This is the visible back of a pocket quadcopter, and it also has to hold the folding wings open or shut. Datum in mm: x from the centreline, y from mid-length (nose negative), z from the ground.
- Lower shell: 40 x 130 outline, seam z 14.3. Screws come up at (±13.5, ±47), 1.7 x 6, and (±16.4, ±24.3), 1.4 x 5, through 1.2 floors topped at z 14.3 and 13.
- Close the hinges: trunnions 4.6 diameter along y at x ±10.3, z 10.1, either side of 10.6 wide blocks at y ±32.5.
- Open wings' blocks bear up at z 14.3, x 19 to 20, with 18 N in a bad landing.
- Each block has a plunger, nose radius 1.5, 7 N, pointing inward, tip 6.3 from the fold axis. Click at 0° and 90°, 0.08 N·m per two.
- Switch top at y −18, z 19.3: 1.6 N, 0.25 travel.
- Nose panel 28.4 wide, 2 diameter pins at y −61.8, z 14.3, each with a 2 x 1 O-ring for friction.
- Electronics need air.
- 60,000 a year.

I mould it in ABS, which is stiff enough at 1.1 mm, and give the cavity a fine spark-eroded texture of about 1 µm Ra, for a satin face. A polished cavity would give a gloss, but a gloss would show sink marks: the cams are 1.5 mm thick, the caps 1.3 mm and the tilt pivots 2.4 mm where they meet that wall, and a gloss face allows about 0.6 mm. The satin masks the sinks, though the deepest, over the pivots, may still show faintly in slanting light. A coarser texture would hide more, but this one still releases at the side walls' 0.6° of draft. I ask the designers of the lower shell, battery door and nose panel for the same texture on their outer faces, so that the body matches. The rim of that wall is the wings' open stop, so a landing loads a plain edge and not the click.

The click is a cam for each plunger: a 35° ramp at each end and a dwell at 5.5 mm radius between them, so the plunger is pushed in 0.8 mm on the way. At each end of the body, the left and right cams are the legs of one arch under the ridge, where the two opposed springs balance sideways while the wings are open, though the 35° ramps still lift the roof with 2 x 7 x tan 35°, about 10 N, at each arch. With the wings shut, both plungers point up and push the roof with 14 N at each arch. Caps reach down over the trunnions, with screw bosses next to the hinges to hold the seam against the springs.

The power button needs no extra part. A 0.9 mm slit frees a tongue 4.8 mm wide, and a peg under it stops 0.35 mm short of the switch, so tolerances cannot hold the switch down. Six slanted slots, 15.6 x 3.1 mm, let the air through.

CAD program (build123d, mm):

```python
"""Upper shell."""

from functools import cache
from math import acos, cos, radians, sin, tan
from build123d import *

WALL = 1.1
DRAFT = 0.6  # enough to release from the cavity's fine spark-eroded texture
LEAN = tan(radians(DRAFT))
SIDES = (1, -1)
CORNERS = [(sx, sy) for sx in SIDES for sy in SIDES]
HALF_L, BODY_X = 65, 20
SEAM_Z = 14.3
EAVE_Z, RIDGE_Z, RIDGE_X = 20.2, 23.3, 5.3
BROW_Y, NOSE_Z = -39, 20.8  # the ridge falls from the brow to the nose
SHOULDER_X, SHOULDER_RUN, SHOULDER_RISE = 15, 14, 1.1
VENT_X, VENT_Y, VENT_PITCH, VENT_L, VENT_W, VENT_ANGLE = 11.8, -14.6, 14.6, 15.6, 3.1, 55
BUTTON_Y, BUTTON_R, BUTTON_SLIT, BUTTON_RISE = -17.2, 4.1, 0.9, 0.7
TONGUE_W = 4.8
TONGUE_ROOT_Y = -8
SCOOP_R, SCOOP_DEPTH = 6.5, 1.3
STEP_W, STEP_H = 1.2, 0.9  # the seam steps up beside the nose panel
TOWER_X = 13.5
TOWER_Y = 47
SHELL_BOSS_D = 3.8
CORNER_X = 16.4
CORNER_Y = 24.3
CORNER_Z = 13
CORNER_WEB = 1.8
CORNER_PILOT_L, CAP_END_X = 6.6, 13.9  # the inner caps stop short of the corner towers
SHELL_SCREW = (1.7, 6)
SHELL_PILOT = 1.35
SMALL_PILOT = 1.1
SMALL_BOSS_D = 2.9
PANEL_X = 14.2
PANEL_T = 1.3
PANEL_GAP = 0.2
PANEL_BACK = PANEL_T - HALF_L
TILT_Y = -61.8
TILT_PIN_D = 2
RING_CORD, RING_EYE_D, PIVOT_T, PIVOT_BACK_Y = 1, 3.6, 2.2, -59
ROTOR_Y = 32.5
ARM_R = 5.3
FOLD_X = 10.3
FOLD_Z = 10.1
EYE_D = 4.8
GAP_Y, SADDLE_T = ARM_R + 0.3, 1.2  # half the gap that takes a hinge block
PLUNGER_H = 3
PLUNGER_REACH = 6.3
CAM_R, CAM_T, CAM_TOE, RAMP_ANGLE, ARCH_X, ARCH_Z = 5.5, 1.5, 0.5, 35, 2.2, 15  # the ramps let go up to a friction of 0.3
BOARD_T = 1
BOARD_Z = 14
BOARD_TOP = BOARD_Z + BOARD_T
SWITCH_H = 4.3
SWITCH_Y, PEG_D, PEG_PLAY = -18, 2, 0.35  # no stack of tolerances holds the switch down


def drafted(plan, root, tip):
    """A plan that has its full size at the height root and narrows toward tip by the draft."""
    with BuildPart() as shape:
        extrude(plan, abs(tip - root), taper=DRAFT)
        if tip < root:
            mirror(about=Plane.XY, mode=Mode.REPLACE)
    return shape.part.moved(Location((0, 0, root)))


def rib(x0, x1, y0, y1, root, tip):
    """A rectangular rib, pad or pocket with draft."""
    with BuildSketch() as plan:
        with Locations(((x0 + x1) / 2, (y0 + y1) / 2)):
            Rectangle(abs(x1 - x0), abs(y1 - y0))
    return drafted(plan.sketch, root, tip)


def boss(d, root, tip):
    """A round boss or hole with draft, on the z axis."""
    way = 1 if tip > root else -1
    return Solid.make_cone(d / 2, d / 2 - abs(tip - root) * LEAN, abs(tip - root), Plane((0, 0, root), x_dir=(1, 0, 0), z_dir=(0, 0, way)))


def lead_in(d, mouth, way, size=0.3):
    """The chamfer at the mouth of a bore on the z axis that runs the given way."""
    return Solid.make_cone(d / 2 + size, d / 2 - 0.1, size + 0.1, Plane((0, 0, mouth), x_dir=(1, 0, 0), z_dir=(0, 0, way)))


def pad(x0, x1, y0, y1, z0, z1):
    """A low pad or window that needs no draft."""
    return Solid.make_box(abs(x1 - x0), abs(y1 - y0), abs(z1 - z0), Plane((min(x0, x1), min(y0, y1), min(z0, z1))))


def rod(d, start, end):
    run = Vector(end) - Vector(start)
    return Solid.make_cylinder(d / 2, run.length, Plane(start, z_dir=run))


def outline(points):
    with BuildSketch() as sketch:
        with BuildLine():
            Polyline(*points, close=True)
        make_face()
    return sketch.sketch


def symmetric(points):
    return [*points, *[(-x, z) for x, z in reversed(points)]]


def along_y(section, y0, y1):
    """A section in x and z, drawn out from y0 to y1."""
    with BuildPart() as shape:
        extrude(Plane.XZ.offset(-y0) * section, abs(y1 - y0), dir=(0, y1 - y0, 0))
    return shape.part


def along_x(section, x0, x1):
    """A section in y and z, drawn out from x0 to x1."""
    with BuildPart() as shape:
        extrude(Plane.YZ.offset(x0) * section, abs(x1 - x0), dir=(x1 - x0, 0, 0))
    return shape.part


@cache
def upper_hull(inset):
    """The faceted back of the body, from the seam up."""
    side, end, top = BODY_X - inset, HALF_L - inset, RIDGE_Z - inset
    lean = (EAVE_Z - SEAM_Z) * LEAN
    eave = EAVE_Z - inset + inset * (RIDGE_Z - EAVE_Z) / (BODY_X - RIDGE_X)
    with BuildSketch() as section:
        add(outline(symmetric([(side, SEAM_Z), (side - lean, eave), (RIDGE_X, top)])))
        fillet([v for v in section.vertices() if abs(v.Y - eave) < 0.01], 0.5)
    profile = outline([(end, SEAM_Z), (end - lean * 1.7, top + 1), (BROW_Y + 10, top + 10 * (RIDGE_Z - NOSE_Z) / (HALF_L + BROW_Y)),
                       (lean - end, NOSE_Z - inset * 0.9), (-end, SEAM_Z)])
    level = EAVE_Z - inset
    bank = SHOULDER_X - inset / 4
    with BuildPart() as hull:
        add(along_y(section.sketch, -HALF_L - 1, HALF_L + 1))
        add(along_x(profile, -BODY_X - 1, BODY_X + 1), mode=Mode.INTERSECT)
        for s in SIDES:  # the shoulders beside the nose
            shoulder = outline([(s * (BODY_X + 1), level - 0.4), (s * bank, level), (s * (bank - 0.7), level + 0.45), (s * (bank - 4), level + 1), (s * (BODY_X + 1), level + 1)])
            run = Vector(0, SHOULDER_RUN, SHOULDER_RISE)
            extrude(Plane.XZ.offset(HALF_L) * shoulder, 2 * run.length, dir=run, mode=Mode.SUBTRACT)
        with Locations((0, PANEL_BACK - 0.5, NOSE_Z - SCOOP_DEPTH + SCOOP_R)):  # nail scoop
            Sphere(SCOOP_R + inset, rotation=(0, 90, 0), mode=Mode.SUBTRACT)
    return hull.part


def nose_opening(root, tip, back):
    return rib(-PANEL_X - PANEL_GAP, PANEL_X + PANEL_GAP, -HALF_L - 2, back, root, tip)


def seam_steps(play):
    edge = PANEL_X + PANEL_GAP
    return [pad(s * (edge - 5 * play), s * (edge + STEP_W + play), -HALF_L - 5 * play, WALL - HALF_L + play, SEAM_Z - 5 * play, SEAM_Z + STEP_H + play) for s in SIDES]


def tilt_eyes():
    """A seat for the friction ring and a journal for the pin, on each side."""
    edge = PANEL_X + PANEL_GAP
    return [rod(d, (s * (edge - 0.1), TILT_Y, SEAM_Z), (s * (edge + length), TILT_Y, SEAM_Z))
            for s in SIDES for d, length in ((RING_EYE_D, RING_CORD + 0.2), (TILT_PIN_D + 0.2, PIVOT_T + 0.1))]


def trunnion_eyes(way):
    """The eyes on both fold axes, with a lead-in on the half that lies that way."""
    with BuildSketch() as eye:
        with Locations((FOLD_X, FOLD_Z), (-FOLD_X, FOLD_Z)):
            Circle(EYE_D / 2)
        for s in SIDES:
            add(outline([(s * FOLD_X + x, FOLD_Z + way * z) for x, z in symmetric([(EYE_D / 2 + 0.4, -0.1), (EYE_D / 2 - 0.2, 0.5)])]))
    reach = GAP_Y + SADDLE_T + 0.3
    return [along_y(eye.sketch, e * ROTOR_Y - reach, e * ROTOR_Y + reach) for e in SIDES]


def detent_cam():
    """An arch with a cam on each leg: a ramp for the open wing, a dwell, and a ramp for the folded one."""
    nose, ramp = PLUNGER_H / 2, radians(RAMP_ANGLE)
    offset = (PLUNGER_REACH - nose) * cos(ramp) + nose  # of each ramp from the fold axis
    crest = ramp - acos(offset / CAM_R)

    def foot(aside):
        return (offset - aside * sin(ramp)) / cos(ramp)

    def at(inward, upward):
        return FOLD_X - inward, FOLD_Z + upward

    with BuildSketch() as cam:
        with BuildLine():
            Polyline((0, ARCH_Z), (ARCH_X - 0.1, ARCH_Z), (ARCH_X, FOLD_Z - CAM_TOE), at(foot(-CAM_TOE), -CAM_TOE), at(CAM_R * cos(crest), CAM_R * sin(crest)))
            RadiusArc(at(CAM_R * cos(crest), CAM_R * sin(crest)), at(CAM_R * sin(crest), CAM_R * cos(crest)), CAM_R)
            Polyline(at(CAM_R * sin(crest), CAM_R * cos(crest)), at(0.1, foot(0.1)), (FOLD_X, RIDGE_Z), (0, RIDGE_Z), (0, ARCH_Z))
        make_face()
        mirror(about=Plane.YZ)
    with BuildPart() as arch:
        add(along_y(cam.sketch, -CAM_T, CAM_T))
        add(rib(-BODY_X, BODY_X, -CAM_T / 2, CAM_T / 2, RIDGE_Z, FOLD_Z - CAM_TOE - 0.1), mode=Mode.INTERSECT)
    return arch.part


def corner_screw_places():
    return [(sx * CORNER_X, sy * CORNER_Y) for sx, sy in CORNERS]


@cache
def make_upper_shell():
    edge = PANEL_X + PANEL_GAP
    with BuildPart() as inside:
        with Locations(*[(sx * TOWER_X, sy * TOWER_Y) for sx, sy in CORNERS]):
            add(boss(SHELL_BOSS_D + 0.2, RIDGE_Z, SEAM_Z))
        for s in SIDES:
            add(rib(s * (edge - 0.1), s * (edge + PIVOT_T + 0.1), -HALF_L, PIVOT_BACK_Y, RIDGE_Z, SEAM_Z))
            with Locations((0, s * ROTOR_Y)):
                add(detent_cam())
        for sx, sy in CORNERS:  # caps over the trunnions; their outer edges locate in the lower shell
            for y in (ROTOR_Y - GAP_Y - SADDLE_T / 2, ROTOR_Y + GAP_Y + SADDLE_T / 2):
                add(rib(sx * (FOLD_X - 4.2), sx * (BODY_X - WALL - 0.05), sy * y - 0.65, sy * y + 0.65, RIDGE_Z, FOLD_Z))
                add(rib(sx * FOLD_X, sx * BODY_X, sy * y - 0.65, sy * y + 0.65, RIDGE_Z, SEAM_Z))
            add(rib(sx * CAP_END_X, sx * BODY_X, sy * CORNER_Y, sy * ROTOR_Y, FOLD_Z, CORNER_Z), mode=Mode.SUBTRACT)
            add(rib(sx * (CORNER_X - CORNER_WEB / 2), sx * (CORNER_X + CORNER_WEB / 2), sy * CORNER_Y, sy * (ROTOR_Y - GAP_Y - SADDLE_T / 2), RIDGE_Z, CORNER_Z))
        with Locations(*corner_screw_places()):  # a boss on each inner cap
            add(boss(SMALL_BOSS_D + 0.2, RIDGE_Z, CORNER_Z))
        with Locations((0, SWITCH_Y)):
            add(boss(PEG_D, RIDGE_Z, BOARD_TOP + SWITCH_H + PEG_PLAY))
    with BuildPart() as room:
        add(upper_hull(WALL))
        add(inside.part, mode=Mode.SUBTRACT)
    with BuildPart() as shell:
        add(upper_hull(0))
        add(room.part, mode=Mode.SUBTRACT)
        add(inside.part & pad(-BODY_X, BODY_X, -HALF_L, HALF_L, 0, SEAM_Z))
        dome_r = BUTTON_R - 0.2
        ball_r = (dome_r ** 2 + BUTTON_RISE ** 2) / (2 * BUTTON_RISE)
        with BuildSketch(Plane.XZ.offset(-BUTTON_Y)):
            with BuildLine():
                Polyline((0, RIDGE_Z + BUTTON_RISE), (0, RIDGE_Z), (dome_r, RIDGE_Z))
                RadiusArc((0, RIDGE_Z + BUTTON_RISE), (dome_r, RIDGE_Z), ball_r)
            make_face()
        revolve(axis=Axis((0, BUTTON_Y, 0), (0, 0, 1)))
        with BuildSketch(Plane.XY.offset(RIDGE_Z + 1)):  # the slit that frees the button's tongue
            for more, mode in ((BUTTON_SLIT, Mode.ADD), (0, Mode.SUBTRACT)):
                with Locations((0, BUTTON_Y)):
                    Circle(BUTTON_R + more, mode=mode)
                    Rectangle(TONGUE_W + 2 * more, TONGUE_ROOT_Y - BUTTON_Y, align=(Align.CENTER, Align.MIN), mode=mode)
            with Locations(*[(s * (TONGUE_W + BUTTON_SLIT) / 2, TONGUE_ROOT_Y) for s in SIDES]):
                Circle(BUTTON_SLIT / 2)
        extrude(amount=-3, mode=Mode.SUBTRACT)
        with BuildSketch(Plane.XY.offset(RIDGE_Z + 1)):
            with Locations(*[(VENT_X, VENT_Y + k * VENT_PITCH) for k in range(3)]):
                SlotOverall(VENT_L, VENT_W, rotation=VENT_ANGLE)
            mirror(about=Plane.YZ)
        extrude(amount=-5.5, mode=Mode.SUBTRACT)
        add([nose_opening(SEAM_Z, RIDGE_Z, PANEL_BACK + 0.07), *seam_steps(0.1)], mode=Mode.SUBTRACT)
        add([*tilt_eyes(), *trunnion_eyes(1)], mode=Mode.SUBTRACT)
        with Locations(*[(sx * TOWER_X, sy * TOWER_Y) for sx, sy in CORNERS]):
            add([rod(SHELL_PILOT, (0, 0, SEAM_Z), (0, 0, SEAM_Z + SHELL_SCREW[1] - 0.4)), lead_in(SHELL_PILOT, SEAM_Z, 1)], mode=Mode.SUBTRACT)
        with Locations(*corner_screw_places()):
            add([boss(SMALL_PILOT + 0.05, CORNER_Z, CORNER_Z + CORNER_PILOT_L), lead_in(SMALL_PILOT, CORNER_Z, 1, 0.2)], mode=Mode.SUBTRACT)
    return shell.part


result = make_upper_shell()
```
